Every main pivot of a robot arm needs a closure at the free end of its pin. Six pivots on 150 robots make 900 a year.

Measure inward from the outer face of a 20 mm cheek with a 50 mm H7 bore. The 40 mm pin ends 10.5 mm in, with an M10 thread in its centre. A shim ring, 26 x 37 x 1 mm, lies on the pin's end and is chosen to set the bearings' preload. The inner ring of a taper roller bearing has its back at 32.5 mm and must be pushed inward. A lip seal for a 50 mm shaft sits between 22.5 and 30.5 mm, and its lip runs 24.7 mm in. Your part also carries this end of the pin in the cheek, with up to 18 kN across it. Flour dust is about, and the bearing is greased.

One turned piece can do four jobs here: carry the pin, push the bearing, run the seal and close the bore. I turn it from S235 bar, with collar and bore cut in one chucking so that they run true.

The collar is 49.97 mm in diameter and slides in the cheek. It reaches 32.5 mm in, where its end meets the bearing, and the lip seal runs on it. Over the 20 mm cheek, 18 kN gives 18 MPa.

The collar's end has to open the seal gently. A 0.6 mm chamfer would leave 48.8 mm, and the lip could catch on that and tear as the cap goes in. So the collar tapers to 46.5 mm over its last 3 mm, with the taper's edges rounded to 0.5 mm. The taper starts 29.5 mm in, which leaves the lip on the full diameter. The end face that pushes the bearing still reaches from 41.2 to 45.9 mm.

A 40 mm bore, 23 mm deep, takes 22 mm of pin and the 1 mm shim. The M10 screw draws the cap in until the bore's floor meets the shim, so the shim alone sets the preload. For that the 72 mm flange must never touch the cheek, and it stands 0.5 mm clear.

The screw's head is sunk 10 mm and lies flush. A 6 mm floor remains under it.

The model, in build123d:

```python
"""Pivot cap. Slides in the cheek and over the pin's end; its screw draws it onto a shim, which sets the bearings' preload. z runs outward from the cheek's outer face."""

from build123d import *

CLEAR = {3: 3.2, 4: 4.5, 5: 5.5, 6: 6.6, 8: 9, 10: 11, 12: 13.5}
FIT = 0.03  # comes off a shaft or pilot that slides into an H7 bore
TAPER_BORE = 40
TAPER_DEPTH = 10
COLLAR_D = 50
SIDE_PLAY = 2.5
CHEEK_T = 20
COLLAR_L = TAPER_DEPTH + SIDE_PLAY + CHEEK_T
PIN_IN_CAP = 22
CAP_D, CAP_T, CAP_GAP, CAP_SINK, SHIM = 72, 6, 0.5, 10, (37, 26, 1)
SEAL_LEAD_D, SEAL_LEAD_L, SEAL_LEAD_R = 46.5, 3, 0.5  # the collar's taper, which opens the seal's lip: end diameter, length, and radius on its edges
UP, DOWN = (Align.CENTER, Align.CENTER, Align.MIN), (Align.CENTER, Align.CENTER, Align.MAX)


def rims(part, *at):
    """The circular edges at each (diameter, z)."""
    return [e for e in part.edges().filter_by(GeomType.CIRCLE) if any(abs(2 * e.radius - d) < 0.1 and (e.arc_center - Vector(0, 0, z)).length < 0.01 for d, z in at)]


top = CAP_GAP + CAP_T
with BuildPart() as cap:
    with Locations((0, 0, CAP_GAP)):
        Cylinder(CAP_D / 2, CAP_T, align=UP)
        Cylinder((COLLAR_D - FIT) / 2, COLLAR_L + CAP_GAP - SEAL_LEAD_L, align=DOWN)
    with Locations((0, 0, SEAL_LEAD_L - COLLAR_L)):
        Cone(SEAL_LEAD_D / 2, (COLLAR_D - FIT) / 2, SEAL_LEAD_L, align=DOWN)
    with Locations((0, 0, top)):
        CounterBoreHole(CLEAR[10] / 2, 9, CAP_SINK)
    with Locations(Plane.YX.offset(COLLAR_L)):
        Hole(TAPER_BORE / 2, PIN_IN_CAP + SHIM[2])
    chamfer(rims(cap, (CAP_D, top)), 1.5)
    chamfer(rims(cap, (TAPER_BORE, -COLLAR_L)), 0.6)
    fillet(rims(cap, (COLLAR_D, SEAL_LEAD_L - COLLAR_L), (SEAL_LEAD_D, -COLLAR_L)), SEAL_LEAD_R)

result = cap.part
```
